A robot's inner arm swings round this toothed wheel, which stands still on the lift column. The belt on it turns a 36-tooth wheel at the elbow, which must turn twice as far as the arm.

Heights are from the seat, angles from a radius midway between two column screws.
- Seat: boss 78 mm across and 13.5 mm high; six M4 screws on an 88.9 mm circle.
- Belt: HTD 5M, 10 mm wide, its middle at 7 mm; 230 N in each run, 384 N peak pull. One tooth space lies at 1.1 degrees.
- On top: a sensor flag on M3 screws at 195 and 255 degrees, and a stop on M4 screws at 60 and 120 degrees, all at 46 mm radius. They need the space above 13 mm.
- The arm's floor, with a 119 mm hole, is lowered over the wheel.
- A small angular error turns the whole arm alike and is zeroed later.
- 150 a year.

Twice the elbow wheel's 36 teeth makes 72, which at 5 mm pitch gives 113.5 mm over the tips. A rim 118 mm across and 1.5 mm high keeps the belt from running down, and still passes the arm's 119 mm hole.

The blank is turned from 6061-T6, and the grooves are milled along their contour, 2.2 mm deep with flared flanks. Hard anodising protects them from belt wear.

The teeth are 11.5 mm high for the 10 mm belt, so the wheel ends at 13 mm and leaves the flag and stop their space. Six counterbored M4 screws hold it by friction: 22 N m at 44 mm radius is 83 N each. I leave out a dowel, because a small clocking error is zeroed with the arm.

CAD program (CadQuery, mm):

```python
"""Shoulder pulley. Stands still on the column while the inner link swings round it."""

import math
import cadquery as cq

BLADE_AZ = -65  # direction of the blade
SHOULDER_ANGLE = -8  # inner link, from the pose in which the links overlap
EDGE = 0.4  # lead-in on every turned edge, and the break of a milled one
CLEARANCE = {3: (3.4, 6.5), 4: (4.5, 8), 5: (5.5, 10), 6: (6.6, 11)}  # hole, counterbore
SINK = {3: 4, 4: 4.5, 5: 5.5, 6: 6.5}  # depth of a counterbore
IDLER_BEARING = (17, 35, 10)
COLUMN_D = 95.25
COLUMN_ID = 82.55
COLUMN_SCREW_R = (COLUMN_D + COLUMN_ID) / 4
TOP_RING_D = 118
TOP_BOSS_D = 78
VANE_SCREW_R = 46
FLAG_SCREW_AT = (-75, -15)
STRIKER_SPREAD = 30
LINK = 279.4
PITCH, PITCH_DEPTH, TEETH_H, PULLEY_RIM = 5, 0.57, 11.5, 1.5
GROOVE_DEPTH, GROOVE_R, GROOVE_FLARE, GROOVE_TIP_R = 2.2, 1.62, 6, 0.48  # HTD 5M groove, with room for the anodising
INNER_TEETH = (72, 36)
INNER_BELT_TEETH = 167
BELT_STRETCH = 1
IDLER_X = 145


def polar(r, angle):
    return r * math.cos(math.radians(angle)), r * math.sin(math.radians(angle))


def circle_of(r, count, first=0, x=0):
    return [(x + px, py) for px, py in (polar(r, first + k * 360 / count) for k in range(count))]


def turned_by(angle, points):
    return [(x * math.cos(math.radians(angle)) - y * math.sin(math.radians(angle)), x * math.sin(math.radians(angle)) + y * math.cos(math.radians(angle))) for x, y in points]


def pitch_r(teeth, pitch=PITCH):
    return teeth * pitch / (2 * math.pi)


def tip_r(teeth):
    return round(pitch_r(teeth) - PITCH_DEPTH, 2)


INNER_AZ = BLADE_AZ - 90 + SHOULDER_ANGLE
COLUMN_SCREWS = circle_of(COLUMN_SCREW_R, 6, 30)
FLAG_SCREWS, STRIKER_SCREWS = ([polar(VANE_SCREW_R, a) for a in angles] for angles in (FLAG_SCREW_AT, (-STRIKER_SPREAD, STRIKER_SPREAD)))


def belt_line(wheels):
    """For wheels (x, y, pitch radius) in anticlockwise order, the radius negative where the belt's back runs on one:
    for each, the heading at which the belt arrives, the length that lies on it and the straight run that follows."""
    leaving = []
    for (x0, y0, r0), (x1, y1, r1) in zip(wheels, wheels[1:] + wheels[:1]):
        span = math.hypot(x1 - x0, y1 - y0)
        leaving.append((math.atan2(y1 - y0, x1 - x0) - math.asin((r1 - r0) / span), math.sqrt(span ** 2 - (r1 - r0) ** 2)))
    return [(came, abs(r) * (math.copysign(1, r) * (goes - came) % math.tau), run) for (_, _, r), (came, _), (goes, run) in zip(wheels, leaving[-1:] + leaving, leaving)]


def belt_point(wheels, s, out):
    """The point s along the pitch line and out beyond it."""
    line = belt_line(wheels)
    s %= sum(wrap + run for _, wrap, run in line)
    for (x, y, r), (came, wrap, run) in zip(wheels, line):
        if s <= wrap + run:
            heading, on_run = came + min(s, wrap) / r, max(s - wrap, 0)
            return x + (r + out) * math.sin(heading) + on_run * math.cos(heading), y - (r + out) * math.cos(heading) + on_run * math.sin(heading)
        s -= wrap + run


def tooth_place(wheels, k, pitch):
    """How far along the pitch line the belt's tooth k lies. Both runs pull alike, so each has half of the belt's stretch."""
    line = belt_line(wheels)
    stretch = math.remainder(sum(wrap + run for _, wrap, run in line), pitch)
    _, first_wrap, first_run = line[0]
    return k * pitch + (stretch / 2 if k * pitch > first_wrap + first_run / 2 else 0)


def groove_angle(wheels, index, pitch=PITCH):
    """Where a tooth of the belt lies on that wheel."""
    k = math.ceil(sum(wrap + run for _, wrap, run in belt_line(wheels)[:index]) / pitch)
    x, y = belt_point(wheels, tooth_place(wheels, k, pitch), 0)
    return math.degrees(math.atan2(y - wheels[index][1], x - wheels[index][0]))


def link_wheels(teeth, belt_teeth):
    """A link's two pulleys, with the idler pushed in until the belt has its working stretch."""
    slack, taut = -80, 0
    for _ in range(40):
        y = (slack + taut) / 2
        wheels = [(0, 0, pitch_r(teeth[0])), (IDLER_X, y, -IDLER_BEARING[1] / 2 - BELT_BACK[PITCH]), (LINK, 0, pitch_r(teeth[1]))]
        line = belt_line(wheels)
        slack, taut = (y, taut) if line[1][1] > 50 or sum(wrap + run for _, wrap, run in line) < belt_teeth * PITCH + BELT_STRETCH else (slack, y)
    return wheels


BELT_BACK = {5: 1.17, 3: 0.85}  # beyond the pitch line
INNER_WHEELS = link_wheels(INNER_TEETH, INNER_BELT_TEETH)


def groove_side(teeth):
    """One side of the groove that lies on x: the bottom of its root, where the flank begins and ends, the middle of the tip radius, and where that meets the land."""
    tips, along, across = tip_r(teeth), cq.Vector(polar(1, GROOVE_FLARE)), cq.Vector(polar(1, GROOVE_FLARE + 90))
    root = cq.Vector(tips - GROOVE_DEPTH + GROOVE_R, 0)
    beside = root + across * (GROOVE_R + GROOVE_TIP_R)
    flank = along * (math.sqrt((tips - GROOVE_TIP_R) ** 2 - beside.dot(across) ** 2) - beside.dot(along))
    low = root + across * GROOVE_R
    high = low + flank
    centre = beside + flank
    land = centre.normalized() * tips
    tip = centre + ((high - centre) + (land - centre)).normalized() * GROOVE_TIP_R
    return [(p.x, p.y) for p in (root - cq.Vector(GROOVE_R, 0), low, high, tip, land)]


def grooves(teeth, first, z0):
    """HTD grooves: a round root, flared flanks and a radius at each tip."""
    bottom, low, high, tip, land = groove_side(teeth)
    groove = (
        cq.Workplane("XY", origin=(0, 0, z0))
        .moveTo(low[0], -low[1])
        .threePointArc(bottom, low)
        .lineTo(*high)
        .threePointArc(tip, land)
        .lineTo(land[0] + 1, land[1])
        .lineTo(land[0] + 1, -land[1])
        .lineTo(land[0], -land[1])
        .threePointArc((tip[0], -tip[1]), (high[0], -high[1]))
        .close()
        .extrude(TEETH_H)
        .val()
    )
    return cq.Workplane("XY").polarArray(0, first, 360, teeth).eachpoint(lambda place: groove.moved(place))


SHOULDER_GROOVE = groove_angle(INNER_WHEELS, 0) + INNER_AZ - BLADE_AZ

tips = 2 * tip_r(INNER_TEETH[0])
pulley = (
    cq.Workplane("XY")
    .circle(TOP_RING_D / 2)
    .extrude(PULLEY_RIM)
    .faces(">Z")
    .workplane()
    .circle(tips / 2)
    .extrude(TEETH_H)
    .faces(">Z")
    .workplane()
    .hole(TOP_BOSS_D)
)
# every turned edge but the inside corner between rim and teeth
pulley = (
    pulley.edges("%CIRCLE")
    .filter(lambda e: e.radius() > tips / 2 + EDGE or abs(e.Center().z - PULLEY_RIM) > EDGE)
    .chamfer(EDGE)
)
pulley = pulley.cut(grooves(INNER_TEETH[0], SHOULDER_GROOVE, PULLEY_RIM))
pulley = (
    pulley.faces(">Z")
    .workplane()
    .pushPoints(COLUMN_SCREWS)
    .cboreHole(CLEARANCE[4][0], CLEARANCE[4][1], SINK[4])
    .pushPoints(turned_by(-90, FLAG_SCREWS))
    .hole(3)
    .pushPoints(turned_by(90, STRIKER_SCREWS))
    .hole(4)
)

result = pulley
```
